- Hollow front end of a spinning wheel's spindle. Yarn up to 2.5 mm thick enters at the front and leaves sideways.
- Positions run along the axis from the pulley's largest groove, positive toward the spinner.
- Front bearing: 13.3 mm bore, from +39 to +45.
- Wooden pulley: 15.0 mm bore, from −5.5 to +20, fitted from the front.
- Wooden flyer: 10.0 mm bore, from −39 to −24, fitted from the rear. Between flyer and pulley the yarn has free space.
- A ground steel shank, 6.35 mm, joins from the rear. The bobbin runs against this part's rear face, at −41.
- Front end no further than +60.
- Speed 1,570 rpm, both ways. Lifting the spindle out by the bobbin puts 2.4 Nm on the shank's joint.
- 2,000 a year.

Everything here shares one axis, so I turn it from a single bar of free-cutting steel. It is tumbled and nickel-plated for a smooth yarn path.

An 18 mm collar fills the space between flyer and pulley and is the stop for both. Each is pressed on to a knurled seat, 10.04 mm behind the collar and 15.04 mm in front. Ahead of the pulley seat the diameter drops to 14.8 mm, so the pulley slides on freely, and then to a 13 mm journal. The shoulder at +38.5 limits forward float.

The orifice is 9.5 mm, which leaves 1.75 mm of wall in the journal. An 8 mm cross hole through the collar lets the yarn out, and a cone closes the bore just behind it.

The shank goes into a reamed 6.32 mm socket, 15 mm deep, with a 4 mm vent so that trapped air can escape. The wall there is nearly 1.9 mm, and 2.4 Nm gives about 29 MPa.

The model, in CadQuery:

```python
"""Spindle nose."""

import cadquery as cq

DRY_GAP = 0.2
KNURL_TIGHT = 0.04
STEEL_TIGHT = 0.03
MAIDEN_YS = (-172, 42)
PLATE_T = 6
END_FLOAT = 0.5
WHORL_T = 5.5
STEP_PITCH = 8
NOSE_D, COLLAR_D, JOURNAL_D, ORIFICE_D, NOSE_END, EXIT_D, EXIT_Y, FLYER_SEAT_D = 15, 18, 13, 9.5, 52, 8, -14.5, 10
WINDOW_Y = -24
BRIDGE_Y = -39
THRUST_Y = BRIDGE_Y - 2  # the steel nose stands out of the flyer, for the bobbin to run against
SHANK_D = 6.35
SPIGOT_L, VENT_D = 15, 4  # the ground shank is pressed at its full diameter on to the floor of a reamed, vented socket in the nose

WHORL_END = 2.5 * STEP_PITCH
JOURNAL_Y = MAIDEN_YS[1] - PLATE_T / 2 - END_FLOAT
ORIFICE_END = EXIT_Y - EXIT_D / 2
FLYER_SEAT_R, WHORL_SEAT_R, PILOT_R = (FLYER_SEAT_D + KNURL_TIGHT) / 2, (NOSE_D + KNURL_TIGHT) / 2, (NOSE_D - DRY_GAP) / 2
NOSE_REAR = [(FLYER_SEAT_R - 0.4, THRUST_Y), (FLYER_SEAT_R, BRIDGE_Y), (FLYER_SEAT_R, WINDOW_Y), (COLLAR_D / 2, WINDOW_Y)]
NOSE_FRONT = [(JOURNAL_D / 2, NOSE_END), (JOURNAL_D / 2, JOURNAL_Y), (PILOT_R, JOURNAL_Y), (PILOT_R, WHORL_END + 1),
              (WHORL_SEAT_R, WHORL_END), (WHORL_SEAT_R, -WHORL_T), (COLLAR_D / 2, -WHORL_T)]
SOCKET_R, SPIGOT_END = (SHANK_D - STEEL_TIGHT) / 2, THRUST_Y + SPIGOT_L
NOSE_BORE = [(ORIFICE_D / 2 + 0.7, NOSE_END), (ORIFICE_D / 2, NOSE_END - 0.7), (ORIFICE_D / 2, ORIFICE_END),
             (VENT_D / 2, ORIFICE_END - 1.65), (VENT_D / 2, SPIGOT_END), (SOCKET_R - 0.1, SPIGOT_END), (SOCKET_R, SPIGOT_END - 0.5),
             (SOCKET_R, THRUST_Y + 0.3), (SOCKET_R + 0.3, THRUST_Y)]
EXIT_HOLE = cq.Workplane("XZ", origin=(0, 0, EXIT_Y)).circle(EXIT_D / 2).extrude(COLLAR_D / 2 + 1, both=True)

result = (
    cq.Workplane("XZ")
    .polyline(NOSE_REAR + NOSE_FRONT[::-1] + NOSE_BORE)
    .close()
    .revolve(360, (0, 0), (0, 1))
    .faces(">Z")
    .edges(cq.selectors.RadiusNthSelector(-1))
    .fillet(0.5)
    .cut(EXIT_HOLE)
)
```
